A scissor lift stands on a steel sill that its actuator bends. Stiffen the sill.
- Sill: S235 plate 448 × 80 × 8 mm, bolted down at x = ±203. Datum: its top face, midway between the bolts; the plate spans y = −50 to 30.
- Two windows of 104 × 46 mm are centred on x = ±76, y = −14.
- The actuator's foot presses at x = 0 while the arms' lugs pull up near x = ±153. Together they bend the sill with 260 N m at the middle.
- Six lugs, 5 mm thick, stand across the sill; their feet end at y = 16.
- The arms' round eyes swing beside them and reach y = 14, from 1.5 to 41.5 mm above the sill.
- The bolts' washers reach y = 10.
- One is needed per lift, 40 a year.

Alone, the 80 × 8 mm plate has a section modulus of 853 mm³, so 260 N m gives 305 MPa, beyond the 235 MPa at which S235 yields. Beside the windows it would be worse still.

A flat bar on edge puts the metal where it counts. With 8 × 40 mm standing on the plate, the modulus rises to about 4,700 mm³ and the stress falls to 55 MPa; at the windows' inner ends it is about the same. The bar is 440 mm long, so it reaches past both bolts and leaves 4 mm of sill at each end.

It stands at y = 16 to 24. There it touches all six lug feet and is welded to them as well as to the sill, yet clears the swinging arm eyes by 2 mm. This is stock S235 bar, sawn to length, with no other work.

The model, in FreeCAD:

```python
"""Sill rib. On edge against the front sill's lugs: the actuator bends the sill with 260 N m.
Drawn about its own middle, which lies at x = 0, y = 20 and 20 above the sill; here x is the brief's y, y is up and z runs along the sill."""

import FreeCAD as App
import Part
from FreeCAD import Vector

SILL_RIB = (8, 40, 440)

result = Part.makeBox(*SILL_RIB, Vector(*SILL_RIB) * -0.5)
Part.show(result)
```
